- Closes the underside of a mandolin body and ties the neck's heel to it.
- Datum: below the bridge, on the rim's gluing plane; x to the neck.
- Half outline of the sides from (−139.5, 0): 16.3 mm straight outward, R50 for 12°, R128.6 for 78°, R121 for 47°, 72.5 straight, R50 for 47° the other way, to the nose at (161.9, 21.2).
- An edge strip 1.5 mm thick and 3.8 high covers the edge as far as the nose.
- The heel's foot lies on the gluing plane: about 39 mm wide at the nose, rounded, reaching 17 mm beyond it.
- Pins of 3 mm stand 1.8 mm proud at x = −129.5 and 131.
- String pull puts about 320 N of lengthwise tension in it near the neck.
- Body depth leaves 15 mm above the gluing plane, plus or minus 1 mm.
- 3,000 a year; 35 to 65 % humidity.

This plate is pulled, not pressed: 320 N over a section 39 × 3.8 mm at the nose is only about 2 MPa. Stiffness and sound decide the rest. I choose maple, two book-matched halves, hard enough to take the knocks that a back gets.

The plate is arched by 12 mm, which with the 3.8 mm rim makes 15.8 mm and uses the depth allowed. It is 4 mm thick at the crown and a little under 3 mm in the hollow near the rim. The rim stays flat, so it glues to the sides without fitting. A router carves it from both faces, with curves gentle enough for a ball cutter.

At the nose the plate doesn't stop. A rounded tongue runs on 17 mm under the heel, in one piece with the back, and gives the heel a second glued face. The two pin holes are 2 mm deep, leaving 1.8 mm of wood outside them.

CAD program (CadQuery, mm):

```python
"""Back."""

from math import asin, copysign, cos, degrees, radians, sin
import cadquery as cq

BOUT = 128.6
TAIL_X = -139.5
PLATE_T = 3.8
BACK_CROWN_T = 4
INNER_RECURVE_R = 20
ARCH, ARCH_REACH, RECURVE_R = 12, 112, 70  # rise, radius at which it runs out, hollow near the rim
TAIL_RUN = [(16.3, 0), (50, 12)]  # flat under the tailpiece
BOUT_RUN = [(BOUT, 78), (121, 47), (60.5, 0)]
NECK_RUN = [(12, 0), (50, -47)]
RIM = TAIL_RUN + BOUT_RUN + NECK_RUN
BINDING_T = 1.5
HEEL_CAP = 17  # the back runs on under the heel
DOWEL_HOLE = 3.1
DOWEL_IN = 2
TAIL_DOWEL = (-129.5, 0)
NECK_DOWEL = (131, 0)


def course(wire, start, heading, steps, inset=0):
    """Draw lines and bends, one after the other, with the bends moved to their right by inset.

    Returns the wire and the point it has reached.
    """
    x, y = start
    for size, turn in steps:
        way = radians(heading)
        if turn:
            r = copysign(size, turn) - inset  # positive with the centre on the right
            mid, end = (
                (x + r * (sin(way) - sin(new)), y + r * (cos(new) - cos(way)))
                for new in (radians(heading - turn / 2), radians(heading - turn))
            )
            wire = wire.threePointArc(mid, end)
            x, y = end
            heading -= turn
        else:
            x, y = x + size * cos(way), y + size * sin(way)
            wire = wire.lineTo(x, y)
    return wire, (x, y)


def arch(rise, recurve_r):
    """The steps from a plate's crown down to its flat rim."""
    crown_r = (ARCH_REACH**2 + rise**2) / (2 * rise) - recurve_r
    turn = degrees(asin(ARCH_REACH / (crown_r + recurve_r)))
    return [(crown_r, turn), (recurve_r, -turn), (BOUT, 0)]


def arched_plate(crown_t):
    """The round plate, arched outside and hollowed inside."""
    top = (0, ARCH + PLATE_T)
    wire, _ = course(cq.Workplane("XZ").moveTo(*top), top, 0, arch(ARCH, RECURVE_R))
    # back along the inside, from the rim up to the crown
    edge = (ARCH_REACH + BOUT, 0)
    inner = arch(ARCH + PLATE_T - crown_t, INNER_RECURVE_R)
    inner_steps = [(size, -turn) for size, turn in reversed(inner)]
    wire, _ = course(wire.lineTo(*edge), edge, 180, inner_steps)
    return wire.close().revolve(360, (0, 0, 0), (0, 1, 0))


def back_outline():
    tail = (TAIL_X + BINDING_T, 0)
    wire, nose = course(cq.Workplane("XY").moveTo(*tail), tail, 90, RIM, BINDING_T)
    far_nose = (nose[0], -nose[1])
    wire = wire.threePointArc((nose[0] + HEEL_CAP, 0), far_nose)
    wire, _ = course(wire, far_nose, 180, RIM[::-1], BINDING_T)
    return wire.close()


outline = back_outline().extrude(ARCH + 2 * PLATE_T, both=True)
dowel_holes = (
    cq.Workplane("XY")
    .pushPoints([TAIL_DOWEL, NECK_DOWEL])
    .circle(DOWEL_HOLE / 2)
    .extrude(DOWEL_IN)
)

result = arched_plate(BACK_CROWN_T).intersect(outline).cut(dowel_holes)
```
